When the power fails, this disc stops a motor shaft: 378 N clamps it between two flat steel rings, of 25.5 and 36 mm bore, and it has to hold 4.5 N m. It slides on a hub with 20 straight-flanked splines, 24 mm over the tips and 21 mm at the roots, 2.4 mm wide there with flanks at 22°, and may rock on them by 0.7°; hub and disc must go together without pairing. The rings stand 6.15 mm apart when released, of which 0.15 mm is travel, and posts and screw heads round the disc leave it a circle of 59 mm. We need 20,000 a year.

Torque comes from radius, so only an outer ring rubs, from 45 to 57 mm in diameter. Its mean radius is 25.6 mm, and two faces at a friction of 0.35 hold 378 × 0.35 × 2 × 0.0256 = 6.8 N m. The rest is a 5 mm web, 0.5 mm back from each face, which stays off the steel.

The disc is hot-pressed in bakelite from a weighed charge, splines included. Pressing doesn't hold the thickness closely enough for 0.15 mm of travel, so both faces are turned to 6.0 mm overall.

The disc's grooves are 0.13 mm wider than the hub's splines, which is 0.65° of rock and lets moulded teeth slide on any hub. At 6.8 N m their flanks bear about 5 MPa. Both ends of the hole are chamfered to find the hub.

The friction has to be proven on the chosen grade: below about 0.23 the disc no longer holds 4.5 N m.

The part in CadQuery (millimetres):

```python
"""Friction disc."""

from math import cos, radians, sin, tan
import cadquery as cq

LEAD_IN = 0.4
LINING_D, LINING_BORE, LINING_T, WEB_T = 57, 45, 6, 5
SPLINES = 20
SPLINE_TIP_D = 24
SPLINE_ROOT_D = 21
SPLINE_ROOT_W = 2.4
SPLINE_FLANK = 22
SPLINE_PLAY = 0.13  # over both flanks: the disc rocks 0.65 degrees on its hub


def turned(point, angle):
    """A point of the XY plane, turned about the origin."""
    (x, y), a = point, radians(angle)
    return x * cos(a) - y * sin(a), x * sin(a) + y * cos(a)


def lean(length, angle):
    return abs(length) * tan(radians(angle))


def spline_outline(play):
    """Straight-flanked splines; with play, the hole that slides on them."""
    root, tip = SPLINE_ROOT_D / 2 + 2 * play, SPLINE_TIP_D / 2 + 2 * play
    flank = [(r, (SPLINE_ROOT_W + play) / 2 - lean(r - SPLINE_ROOT_D / 2, SPLINE_FLANK)) for r in (root, tip)]
    tooth = [*[(x, -y) for x, y in flank], *reversed(flank)]
    points = [turned(p, 360 / SPLINES * k) for k in range(SPLINES) for p in tooth]
    return cq.Workplane("XY").polyline(points).close()


stock = 0

web, lining, step = WEB_T / 2, LINING_T / 2 + stock, LINING_BORE / 2
lead_in = LEAD_IN + 2 * SPLINE_PLAY

disc = (
    cq.Workplane("XZ")
    .polyline([
        (0, 0),
        (LINING_D / 2, 0),
        (LINING_D / 2 - lean(lining, 2), lining),
        (step + 2 * stock, lining),
        (step - 1, web),
        (SPLINE_ROOT_D / 2 + lean(lead_in, 45), web),
        (SPLINE_ROOT_D / 2, web - lead_in),
        (0, web - lead_in),
    ])
    .close()
    .revolve(360, (0, 0, 0), (0, 1, 0))
    .mirror("XY", union=True)
    .cut(spline_outline(SPLINE_PLAY).extrude(lining, both=True))
)

result = disc
```
